The front bearing of a flat servo motor sets both air gaps, so its outer ring must be held in its seat without any play along the shaft. The bearing is 52 mm across with 0.5 mm edge chamfers and stands 0.15 mm proud of the housing's floor, which has six M3 threads on a 59 mm circle, one every 60°. The holding piece goes in after the stator is finished, through an opening of 67.2 mm; it must leave the bearing's inner ring (34.4 mm across) and the turning shaft free, and together with its 3 mm screw heads stay within 10 mm of the bearing's face. It works at about 100 °C. We make 600 motors a year with one each.

A flat ring is enough, because the bearing's 0.15 mm of standing height does the clamping. As the six M3 screws go down, the ring dishes like a spring until its rim meets the housing, and it stays pressed on the outer ring as long as the bearing stands proud. The bearing, a 6205, may be up to 0.12 mm narrower than its nominal 15 mm, which leaves only 0.03 mm. The seat must therefore be cut 14.85 mm deep with a tolerance of +0/-0.05 mm; the bearing then stands 0.03 to 0.20 mm proud.

It is laser-cut from 1.9 mm stainless steel 304 and deburred, with no forming. With its screw heads it takes 4.9 mm of the 10 mm.

The 46 mm bore covers the outer ring's face from radius 23 to its chamfer at 25.5, and keeps well clear of the inner ring. The outside is 66 mm, which passes the 67.2 mm opening with 0.6 mm a side and leaves 1.8 mm of metal outside the 3.4 mm screw holes.

CAD program (CadQuery, mm):

```python
"""Bearing retainer. It bears on the outer ring, and dishes like a spring until its rim meets the housing."""

import math
import cadquery as cq

HUB_BORE = 46
RING_T = 1.9
RETAINER_D, RETAINER_SCREW_R, RETAINER_SCREW_ANGLES = 66, 29.5, range(0, 360, 60)  # it passes through the finished stator
CLEARANCE = {3: 3.4, 4: 4.5, 5: 5.5, 8: 9}


def spot(radius, angle):
    """A place on a circle; the angle counts from the top."""
    return (-radius * math.sin(math.radians(angle)), radius * math.cos(math.radians(angle)))


def spots(radius, angles):
    return [spot(radius, a) for a in angles]


bore = HUB_BORE
outside = RETAINER_D
thickness = RING_T
radius = RETAINER_SCREW_R
angles = RETAINER_SCREW_ANGLES
hole = CLEARANCE[3]

result = (
    cq.Workplane("XY")
    .circle(outside / 2)
    .circle(bore / 2)
    .pushPoints(spots(radius, angles))
    .circle(hole / 2)
    .extrude(thickness)
)
```
